Between the two 12 mm cheeks of a tilting head, whose inner faces are 260 mm apart, a cross wall has to keep the cheeks square on the 15 mm plate they stand on. The cheeks' upper edge is 206 mm above that plate. Measured rearward from the head's vertical axis, a hose union reaches to 45 mm and a gearbox begins at 66.7 mm, so the wall goes between them. Two 8 mm vacuum hoses cross it near the middle, about 14 mm below the cheeks' upper edge, and shift sideways in a slack loop as the head tilts. When the truck leans 5° the load pushes the head sideways with about 0.54 kN. All joints are welded. Quantity: 60 a year.

The wall works as a shear panel, and the load on it is small: 540 N on the narrowest 146 × 8 mm is under 1 MPa. Thickness is therefore a matter of welding. At 8 mm in S355 it is not far thinner than the 12 and 15 mm plates it joins, and it fits the 21.7 mm between union and gearbox with room on both sides.

It is a flat laser-cut rectangle, 260 × 206 mm, so it fills the space between the cheeks and sets their distance in the jig.

The top edge has a notch about 100 mm wide and 26 mm deep, with 30 mm round ends. The hoses lie in it below the edge, about 8 mm above its floor, and can move sideways. A slack hose can still sink onto the notch's edges, and if they were left square from the laser it could chafe through there and lose its vacuum. They are therefore rounded to 2 mm on both faces before the wall is painted. A window 114 mm wide and 71 mm high, with 6 mm corners, opens the foot of the wall in front of the gearbox.

The part in CadQuery (millimetres):

```python
"""Head wall, drawn lying flat: x runs to the truck driver's right, y up from the plate,
and z rearward from the wall's front face, which stands 56 mm behind the head's axis."""

import cadquery as cq

SHEET = (1500, 2500, 6)
PAD_T = 15
SEAL_T = 11
SQUEEZE = 1.5
PAD_Z = SHEET[2] - SQUEEZE + SEAL_T  # heights count from the underside of the lifted sheet
SHOULDER_L = 25
SEAT_T = 2
FOOT_TOP = PAD_Z + PAD_T + SEAT_T + SHOULDER_L
HOLDER_PLAY = 1.5
TUBE = 60
FRAME_Z = FOOT_TOP + HOLDER_PLAY + TUBE / 2
FRAME_TOP = FRAME_Z + TUBE / 2
CENTRE_T = 12
RING_H = 54
SEAT_DEPTH = 2
RING_GAP = RING_H - 2 * SEAT_DEPTH
TABLE_T = 15
WALL_T = 8
WINDOW_Y = (-104, 10)
WINDOW_H = 71
HEAD_Z = FRAME_TOP + CENTRE_T + RING_GAP + TABLE_T
CHEEK_Y = 142
CHEEK_T = 12
CHEEK_TOP = 402
NOTCH_W, NOTCH_DEPTH = 100, 26
NOTCH_EDGE_R = 2  # a slack hose can rest on the notch's edges

height = CHEEK_TOP - HEAD_Z

window = (
    cq.Workplane("XY")
    .center(sum(WINDOW_Y) / 2, 0)
    .rect(WINDOW_Y[1] - WINDOW_Y[0], 2 * WINDOW_H)
    .extrude(WALL_T)
    .edges("|Z")
    .fillet(6)
)
notch = (
    cq.Workplane("XY")
    .center(0, height + 4)
    .slot2D(NOTCH_W, 2 * (NOTCH_DEPTH + 4))
    .extrude(WALL_T)
)

wall = (
    cq.Workplane("XY")
    .box(2 * (CHEEK_Y - CHEEK_T), height, WALL_T, centered=(True, False, False))
    .cut(window)
    .cut(notch)
)

# the notch's edges on the two faces
wall = (
    wall.faces("<Z or >Z")
    .edges(
        cq.selectors.BoxSelector(
            (-NOTCH_W, height - NOTCH_DEPTH - 1, -1),
            (NOTCH_W, height - 1, WALL_T + 1),
        )
    )
    .fillet(NOTCH_EDGE_R)
)

result = wall
```
